This part forms the four walls of a small drone's armour box and carries everything else. Heights run from its lower end, widths from the middle of each wall.

- Door below and 3 mm cover above, 30.5 mm apart. The cover has a 16 mm wide notch in the middle of each side; sideways knocks on it should end in this part.
- Inside: a 67 mm square circuit board.
- An arm on every wall: M3 screws at ±20, heights 5.5 and 14.5, each pulling up to 255 N.
- Left and right walls: an M5 x 0.8 latch at height 5.5, and 3 mm rivets at ±4.5, height 14.
- Rear wall: a grommet for a 6 mm hole at height 7.
- Front wall: grommets for 8 mm holes at ±5.2, height 12.5, and a lead sleeve 8.6 wide and 6.6 high at the lower end. It must come out downward with the battery.

Outside, at most 85 mm square. Light rain. 2,000 a year; keep it light.

Four walls with two open ends are a length of square tube, so I start from stock: 76.2 mm square with a 3.2 mm wall, in 6063-T6. Its 69.8 mm bore leaves 1.4 mm on each side of the board, enough for the tolerance of extruded tube. Aluminium keeps it to about 72 g.

The wall gives the M5 latches four turns of thread at 0.8 mm pitch, and the arm screws a firm seat in 3.4 mm holes. The lead sleeve gets a notch 9 mm wide and 7 mm high, open at the lower end, so the battery drops out with its leads.

On the upper rim I leave four keys, 15.5 mm wide and 1 mm high. They stand in the cover's notches with 0.25 mm a side and stop the cover there in a sideways knock, which limits the bending of its screws.

The tube is sawn, both ends are milled, and the walls are drilled and tapped in a jig. Tumbling takes off the burrs, and anodising protects it from rain.

The model, in CadQuery:

```python
"""Armour tube, modelled from its lower end up.

LATCH_Z, RIVET_Z, WIRE_Z and ANTENNA_Z count from the door's underside, BOTTOM_T below that end; BOLT_Z counts from the rim under the cover.
"""

import cadquery as cq

BOX, BOX_R, TUBE_H = 76.2, 5, 30.5
TUBE_WALL = 3.2  # stock 3 x 1/8 inch square tube, its wall
BOTTOM_T = 2
KEY_W, KEY_H = 15.5, 1  # keys on the tube's rim stand in the notches and take a knock on the cover
M3_CLEAR = 3.4
FACE, INSIDE = BOX / 2, BOX / 2 - TUBE_WALL
LATCH_Z = 7.5
LATCH_THREAD = 5
BOLT_Y = 20
BOLT_Z = (-16, -25)
RIVET_HOLE = 3.1
RIVET_PITCH = 9
RIVET_Z = 16
EXIT_W = 9
EXIT_H = 7
EXIT_R = 2
WIRE_X = 5.2
WIRE_Z = 14.5
WIRE_GROMMET_HOLE = 8
ANTENNA_Z = 9
GROMMET_HOLE = 6
BOLTS = [(y, z) for z in BOLT_Z for y in (-BOLT_Y, BOLT_Y)]
RIVETS = (-RIVET_PITCH / 2, RIVET_PITCH / 2)
GROMMETS = [(90, 0, ANTENNA_Z, GROMMET_HOLE), *((270, y, WIRE_Z, WIRE_GROMMET_HOLE) for y in (-WIRE_X, WIRE_X))]  # wall, place along it, height, hole

tube = cq.Workplane("XY").rect(BOX, BOX).extrude(TUBE_H).edges("|Z").fillet(BOX_R)
for length, width in ((BOX, KEY_W), (KEY_W, BOX)):
    tube = tube.union(cq.Workplane("XY", origin=(0, 0, TUBE_H)).rect(length, width).extrude(KEY_H))
tube = tube.cut(
    cq.Workplane("XY")
    .rect(2 * INSIDE, 2 * INSIDE)
    .extrude(TUBE_H + KEY_H)
    .edges("|Z")
    .fillet(BOX_R - TUBE_WALL)
)

for plane in ("YZ", "XZ"):
    tube = tube.cut(
        cq.Workplane(plane)
        .pushPoints([(y, TUBE_H + z) for y, z in BOLTS])
        .circle(M3_CLEAR / 2)
        .extrude(FACE, both=True)
    )

tube = tube.cut(
    cq.Workplane("YZ")
    .pushPoints([(y, RIVET_Z - BOTTOM_T) for y in RIVETS])
    .circle(RIVET_HOLE / 2)
    .extrude(FACE, both=True)
)
tube = tube.cut(
    cq.Workplane("YZ")
    .center(0, LATCH_Z - BOTTOM_T)
    .circle(LATCH_THREAD / 2)
    .extrude(FACE, both=True)
)

for angle, y, z, d in GROMMETS:
    tube = tube.cut(
        cq.Workplane("YZ")
        .center(y, z - BOTTOM_T)
        .circle(d / 2)
        .extrude(FACE)
        .rotate((0, 0, 0), (0, 0, 1), angle)
    )

tube = tube.cut(
    cq.Workplane("XZ")
    .rect(EXIT_W, 2 * EXIT_H)
    .extrude(FACE)
    .edges("|Y")
    .fillet(EXIT_R)
)

result = tube
```
